- Round top of a soup maker's lid: shows the display, carries the keys and keeps a folding carrying bail in place. z=0: its seat on the upper cover.
- Seat: shoulder from radius 62.8 to 64.8, recessed 2.2, only on the bail's side, from 125° to 325°. Round the rest there is no shoulder: the opening, radius 65.3 at the top, goes straight down to the deck.
- Fixing: four 2.9x9.5 screws from below, through a 2.2 deck whose top is z=-13.1; radius 57.5, at 45°, 135°, 225° and 315°.
- Bail: 5 mm pins on the 135°/315° line, centre z=-5.3, in slots 5.4 wide and open at the top, between radii 62.6 and 65. They push up with 34 N in all.
- Control board: top face z=-8.5, 2.2 screws at (±33, -24) and (±28, 29). Display 41x13.5 at (0, 32); lamps at (±11, 16) and (±33, 16); keys at (±20, -18).
- Printed film on top: 96 across, 0.175 thick.
- Steam, wet hands.
- 150,000 a year.

No screw should show on top, so it is held from below. It is flame-retardant ABS, since it covers the electronics, and is injection moulded.

Four bosses reach down to the deck, with cored pilots. The bail's 34 N comes up beside two of the screws, so each of these takes about 17 N.

Two tongues drop into the open slots and stop 0.2 mm above the bail's pins. They turn the slots into bearings without another piece.

The panel is 2 mm thick and recessed inside a raised, bevelled rim, which protects the film's edge. It has a 41.2 x 13.8 mm window for the display, 3.4 mm holes for the lamps and 14 mm holes where the film flexes over the keys. The unbroken film keeps wet hands off the board, which hangs on four more bosses.

The part in FreeCAD (millimetres):

```python
"""Top cap. Heights are from the table under the soup maker: the brief's z=0, the seat, is at CAP_Z (269.8)."""

from math import cos, radians, sin, tan
import FreeCAD as App
import Part
from FreeCAD import Vector

WALL = 2.2
DRAFT = 0.55  # ribs and bosses
PILOT = 2.45
BOSS_D = 6.2
SMALL_PILOT = 1.8
SMALL_BOSS_D = 5
TOP_Z = 272
CROWN = 1
BAIL_TURN = 45  # the bail lies toward -x in its own frame and swings about y
BAIL_H = 15
BAIL_GAP = 0.3
PIVOT_D = 5
PIVOT_Z = TOP_Z - BAIL_H / 2
DECK_Z = TOP_Z - BAIL_H - BAIL_GAP
CAP_R = 65
PANEL_R = 48.3
PANEL_Z = 271
PANEL_T = 2
CAP_Z = TOP_Z - WALL
CAP_PITCH_R, CAP_ANGLES = 57.5, (45, 135, 225, 315)
DISPLAY_AT, DISPLAY_WINDOW = (0, 32), (41.2, 13.8)
LAMPS, LAMP_D = [(x, 16) for x in (-33, -11, 11, 33)], 3.4
KEYS, KEY_D = [(-20, -18), (20, -18)], 14
BOARD_T = 1.6
CONTROL_Z = 259.7
CONTROL_SCREWS = [(-33, -24), (33, -24), (-28, 29), (28, 29)]


def polar(r, angles):
    return [(r * cos(radians(a)), r * sin(radians(a))) for a in angles]


def spun(*corners):
    """An (r, z) profile revolved about z."""
    points = [Vector(r, 0, z) for r, z in corners]
    face = Part.Face(Part.makePolygon(points + points[:1]))
    return face.revolve(Vector(0, 0, 0), Vector(0, 0, 1), 360)


def peg(d, tip, root, draft):
    """A round on z, d across at its tip and widening by the draft toward its root."""
    height = abs(root - tip)
    return Part.makeCone(
        d / 2, d / 2 + height * tan(radians(draft)), height, Vector(0, 0, tip), Vector(0, 0, root - tip)
    )


def pilot(d, mouth, floor):
    """A cored hole, d across at its mouth."""
    return peg(d - 2 * abs(floor - mouth) * tan(radians(DRAFT)), floor, mouth, DRAFT)


def rectangle(length, width, z):
    x, y = length / 2, width / 2
    return Part.makePolygon(
        [Vector(-x, -y, z), Vector(x, -y, z), Vector(x, y, z), Vector(-x, y, z), Vector(-x, -y, z)]
    )


def rib(length, width, tip, root, draft=DRAFT):
    """A plate on z, length x width at its tip and widening by the draft toward its root."""
    grow = 2 * abs(root - tip) * tan(radians(draft))
    return Part.makeLoft(
        [rectangle(length, width, tip), rectangle(length + grow, width + grow, root)], True, True
    )


def placed(body, points):
    """Copies of a body at (x, y) points."""
    return [body.translated(Vector(x, y, 0)) for x, y in points]


under = PANEL_Z - PANEL_T
cap = spun(
    (0, under),
    (PANEL_R + 1, under),
    (PANEL_R + 2, CAP_Z),
    (CAP_R, CAP_Z),
    (CAP_R - 0.1, TOP_Z),
    (PANEL_R + 1.7, TOP_Z + CROWN),
    (PANEL_R, PANEL_Z),
    (0, PANEL_Z),
)
# the outer top edge is the only one that lies at TOP_Z
top_edge = [e for e in cap.Edges if all(abs(v.Z - TOP_Z) < 1e-6 for v in e.Vertexes)]
cap = cap.makeFillet(0.5, top_edge)

window = Part.makeBox(
    DISPLAY_WINDOW[0],
    DISPLAY_WINDOW[1],
    PANEL_T,
    Vector(DISPLAY_AT[0] - DISPLAY_WINDOW[0] / 2, DISPLAY_AT[1] - DISPLAY_WINDOW[1] / 2, under),
)
window = window.makeFillet(0.6, [e for e in window.Edges if abs(e.tangentAt(e.FirstParameter).z) > 0.9])
lamps = placed(Part.makeCylinder(LAMP_D / 2, PANEL_T, Vector(0, 0, under)), LAMPS)
keys = placed(Part.makeCylinder(KEY_D / 2, PANEL_T, Vector(0, 0, under)), KEYS)
cap = cap.cut([window] + lamps + keys)

cap_screws = polar(CAP_PITCH_R, CAP_ANGLES)
cap = cap.fuse(placed(peg(BOSS_D - 0.2, DECK_Z, CAP_Z, DRAFT), cap_screws))
cap = cap.cut(placed(pilot(PILOT, DECK_Z, CAP_Z), cap_screws))

cap = cap.fuse(placed(peg(SMALL_BOSS_D, CONTROL_Z + BOARD_T, under, DRAFT), CONTROL_SCREWS))
cap = cap.cut(placed(pilot(SMALL_PILOT, CONTROL_Z + BOARD_T, under), CONTROL_SCREWS))

tongue = rib(PIVOT_D - 0.2, 2.2, PIVOT_Z + PIVOT_D / 2 + 0.2, CAP_Z)
for side in (-1, 1):  # tongues that shut the bail's bearings
    cap = cap.fuse(
        tongue.translated(Vector(0, side * (CAP_R - 1.4), 0)).rotated(Vector(0, 0, 0), Vector(0, 0, 1), BAIL_TURN)
    )

result = cap
Part.show(result)
```
